Design the mounting that joins a removable front guard to the frame of a street robot.

- Datum: the underside of this part, in the vehicle's middle plane, midway between the front and rear guard screws.
- Two square steel posts, 40 × 40 mm with 2 mm walls, come down to 10 mm above the datum. Their centres are 85 mm to each side and 15 mm behind it.
- The guard's flat steel plate, 5 mm thick, bears on the underside. It has 9 mm holes 85 mm to each side, 25 mm ahead and 25 mm behind, for M8 screws 16 mm long driven from below.
- A knock pushes the guard straight back with 500 N, 223 mm above the datum.
- It sits in road spray. Twenty a year.

The knock makes 500 × 0.223 = 112 N m. It pulls the rear screws down and presses the guard's plate up against the front edge. That edge lies 65 mm from the rear screws, so each of them takes about 860 N.

The bar is S235, 230 × 80 × 10 mm. The rear holes open into the hollow posts, so the tips of the 16 mm screws, which stand 1 mm through, meet nothing. In front the bar reaches 35 mm past the posts. Pressed at that edge with about 860 N a side, a strip only as wide as the post sees some 45 MPa.

Four M8 threads are tapped through the full 10 mm. The outline is laser-cut with 5 mm corners. The bar is welded to both posts and coated with the frame.

The model, in build123d:

```python
"""Nose bar."""

from build123d import *

BAR_T = 10
RAIL_X = 85
NOSE_BAR = (230, 80)
BUMPER_SCREWS = (2 * RAIL_X, 50)


def holed_plate(size, corner, *holes):
    """A flat plate on z = 0; each entry of holes is a diameter and its places."""
    with BuildPart() as plate:
        with BuildSketch():
            RectangleRounded(size[0], size[1], corner) if corner else Rectangle(size[0], size[1])
            for d, places in holes:
                with Locations(*places):
                    Circle(d / 2, mode=Mode.SUBTRACT)
        extrude(amount=size[2])
    return plate.part


def grid(across, along):
    return [(x * across / 2, y * along / 2) for x in (-1, 1) for y in (-1, 1)]


result = holed_plate((*NOSE_BAR, BAR_T), 5, (8, grid(*BUMPER_SCREWS)))
```
